Each small roller of a mecanum wheel turns on a 2.87 mm steel journal at either end, and this is the bearing for one end. It sits in a steel tab 2.5 mm thick, in a 6.0 mm eye with a 4 mm wide mouth at one side; the journal is already in place when the bearing goes in from the outer face. A 6 mm retaining clip on the journal stands 1.3 mm outside that face, and the roller's 5.8 mm core ends 0.5 mm short of the tab's inner face. Expect 117 N across the journal for one-ninth of each wheel turn, up to about 50 N along it, and up to about 1,900 rpm. It is never relubricated, and nothing may exceed 9 mm in diameter or it nears the floor. A year's production takes 72,000.

Life without relubrication and 72,000 pieces a year both point to pressed and sintered bronze, filled with ISO VG 100 oil.

The body is 6.08 mm in diameter, a 0.08 mm press fit in the eye, and too wide to escape through the 4 mm mouth. The 3 mm bore gives 0.13 mm of play before pressing. Over 3.3 mm of straight bore the pressure is 117 / (2.87 × 3.3) = 12 MPa, and only for a ninth of each turn; wear is to be tested.

An 8 mm flange, 1 mm thick, seats on the tab and leaves 0.3 mm to the clip. It takes the thrust, so the clip rubs on oiled bronze. The body is 2.6 mm long and stands 0.1 mm through the tab, so the roller's core could never rub on steel.

The 0.3 mm chamfers end in 0.15 mm lands, which spare the press punches a feather edge.

The part in build123d (millimetres):

```python
"""Roller bush. Oil-filled sintered bronze. z = 0 is the underside of the flange, which takes the roller's thrust from the clip. Each chamfer ends in a land for the punch."""

from build123d import *

BUSH_BORE, BUSH_D, BUSH_L = 3, 6.08, 2.6  # pressed into the tab's eye
BUSH_FLANGE_D, BUSH_FLANGE_T, BUSH_CHAMFER, BUSH_LAND = 8, 1, 0.3, 0.15

bore, body, flange, c = BUSH_BORE / 2, BUSH_D / 2, BUSH_FLANGE_D / 2, BUSH_CHAMFER
inset, tip = BUSH_LAND + c, -BUSH_L
with BuildPart() as bush:
    with BuildSketch(Plane.XZ):
        Polygon((bore, tip + c), (bore + BUSH_LAND, tip + c), (bore + inset, tip), (body - inset, tip), (body - BUSH_LAND, tip + c), (body, tip + c), (body, 0), (flange, 0),
                (flange, BUSH_FLANGE_T - c), (flange - BUSH_LAND, BUSH_FLANGE_T - c), (flange - inset, BUSH_FLANGE_T), (bore, BUSH_FLANGE_T), align=None)
    revolve(axis=Axis.Z)

result = bush.part
```
